- A raised line of signal colour down the right half of a robot's shin cover, so that people nearby see the leg move.
- Datum: knee axis at the leg's middle; z up, front toward −y.
- The cover's front is a flat facet from a middle crease to a ridge, straight between these levels:
  - z −170: crease y −67; ridge x −50, y −62
  - z −325: crease y −38; ridge x −56, y −33
  - z −395: crease y −34; ridge x −58, y −29
- The cover's lower edge is at about z = −360, 39 from the crease. Three vents point outward, with tips near x = −36.
- No load but knocks. The cover is nylon, 3 mm thick, and gets no new holes.
- 8 a year.

With no holes allowed the strip is bonded, so its back has to follow the cover closely. The facet leans and kinks by about 7° at z = −325. A flat strip would stand off there. I print it to shape in PA12 powder, lying flat, and dye it in the signal colour.

The back is offset 0.1 mm from the cover for the adhesive. The front is offset 2.1, so the strip is 2 mm thick: it shows as a raised line and is stiff enough to bridge the tips of the vents.

It is 15 mm wide, centred 39 mm from the crease, and 178 long, from z = −174 to −352. It ends about 8 mm above the cover's lower edge, so nothing overhangs that could catch.

The part in build123d (millimetres):

```python
"""Right shin strip."""

import math
from collections import namedtuple
from build123d import *

STRIP_T, STRIP_W, GLUE = 2.1, 15, 0.1  # the strips that are bonded on the covers
X, Y, Z = Vector(1, 0, 0), Vector(0, 1, 0), Vector(0, 0, 1)
ADD, CUT, KEEP = Mode.ADD, Mode.SUBTRACT, Mode.INTERSECT
Boss = namedtuple("Boss", "u v r")  # a circle that an outline wraps


def on(axis, level, places):
    """Places on a plane across an axis, as points. They are (y, z) across x, (x, z) across y and (x, y) across z."""
    return [Vector({"x": (level, u, v), "y": (u, level, v), "z": (u, v, level)}[axis]) for u, v in places]


def mirrored(half):
    """An outline from its half on +u."""
    return [*half, *[(Boss(-p.u, p.v, p.r) if isinstance(p, Boss) else (-p[0], *p[1:])) for p in half[::-1] if p[0] != 0]]


def outline(nodes):
    """A face through corners (u, v), rounded corners (u, v, radius) and Boss circles."""
    if sum(a[0] * b[1] - b[0] * a[1] for a, b in zip(nodes, [*nodes[1:], nodes[0]])) < 0:
        nodes = nodes[::-1]
    lines, edges = [], []
    for a, b in zip(nodes, [*nodes[1:], nodes[0]]):
        (p, r), (q, s) = [(Vector(n[0], n[1]), n.r if isinstance(n, Boss) else 0) for n in (a, b)]
        run = (q - p).normalized().rotate(Axis.Z, math.degrees(math.asin((r - s) / (q - p).length)))
        lines.append([p + run.cross(Z) * r, q + run.cross(Z) * s, run])
    for node, before, after in zip(nodes, [lines[-1], *lines], lines):
        corner, bend = Vector(node[0], node[1]), before[2] - after[2]
        if isinstance(node, Boss):
            edges.append(Edge.make_three_point_arc(before[1], corner + bend.normalized() * node.r, after[0]))
        elif len(node) > 2 and node[2]:
            half = math.acos(before[2].dot(after[2])) / 2
            before[1], after[0] = corner - before[2] * node[2] * math.tan(half), corner + after[2] * node[2] * math.tan(half)
            edges.append(Edge.make_three_point_arc(before[1], corner - bend.normalized() * node[2] * (1 / math.cos(half) - 1), after[0]))
        else:
            edges.append(None)
    return Face(Wire([e for arc, line in zip(edges, lines) for e in (arc, Edge.make_line(*line[:2])) if e is not None]))


def rectangle(u0, u1, v0, v1, r=0):
    return outline([(u0, v0, r), (u1, v0, r), (u1, v1, r), (u0, v1, r)])


def prism(axis, faces, start, end, mode=ADD, both=False):
    """Extrudes outlines along an axis, from start to end; both: on the other side of the middle too."""
    plane = {"x": Plane.YZ, "y": Plane.XZ, "z": Plane.XY}[axis]
    along = {"x": X, "y": Y, "z": Z}[axis]
    faces = [outline(f) if isinstance(f, list) else f for f in (faces if isinstance(faces, tuple) else (faces,))]
    spans = [(start, end), (-start, -end)] if both else [(start, end)]
    add([Solid.extrude((plane * f).moved(Pos(along * a)), along * (b - a)) for f in faces for a, b in spans], mode=mode)


def inset(corners, by):
    """The corners of a closed outline, moved inward."""
    turn = math.copysign(1, sum(a[0] * b[1] - b[0] * a[1] for a, b in zip(corners, [*corners[1:], corners[0]])))
    out = []
    for a, p, b in zip([corners[-1], *corners], corners, [*corners[1:], corners[0]]):
        n1, n2 = [Z.cross(Vector(q[0] - o[0], q[1] - o[1]).normalized()) * turn for o, q in ((a, p), (p, b))]
        move = (n1 + n2) * (by / (1 + n1.dot(n2)))
        out.append((p[0] + move.X, p[1] + move.Y, max(p[2] - by, 1) if len(p) > 2 and p[2] else 0))
    return out


def skin(rows, wall=0.0, axis="z", smooth=False, past=0.0):
    """A body lofted through rows of (level, corners), less a wall; past: it runs on beyond its first and last rows."""
    plane = {"x": Plane.YZ, "y": Plane.XZ, "z": Plane.XY}[axis]
    way = math.copysign(past, rows[-1][0] - rows[0][0])
    levels = [rows[0][0] - way, *[r[0] for r in rows[1:-1]], rows[-1][0] + way]
    wires = [(plane * outline(inset(corners, wall))).outer_wire().moved(Pos(on(axis, level, [(0, 0)])[0])) for level, (_, corners) in zip(levels, rows)]
    return Solid.make_loft(wires, ruled=not smooth)


def strip(rows, pattern, **how):
    """A strip that lies on the front of a lofted cover."""
    with BuildPart() as band:
        prism("y", pattern, -200, -20)
        add(skin(rows, -STRIP_T, **how), mode=KEEP)
        add(skin(rows, -GLUE, **how), mode=CUT)
    return band.part


def leg_row(z, front, flat, half, corner, r):
    """A leg cover's section: creased front, slanted corners, flat sides that run far back."""
    return z, mirrored([(0, front), (flat, front + 5, r), (half, front + corner, r), (half, 140)])


SHIN_ROWS = [leg_row(-50, -77, 36, 68, 42, 30), leg_row(-170, -67, 50, 69, 22, 12), leg_row(-325, -38, 56, 69, 14, 6), leg_row(-395, -34, 58, 69, 12, 6)]
STRIP_X = 39


def make_left_shin_strip():
    return strip(SHIN_ROWS, rectangle(STRIP_X - STRIP_W / 2, STRIP_X + STRIP_W / 2, -352, -174))


piece = make_left_shin_strip()

with BuildPart() as twin:
    add(mirror(piece, Plane.YZ, mode=Mode.PRIVATE))

result = twin.part
```
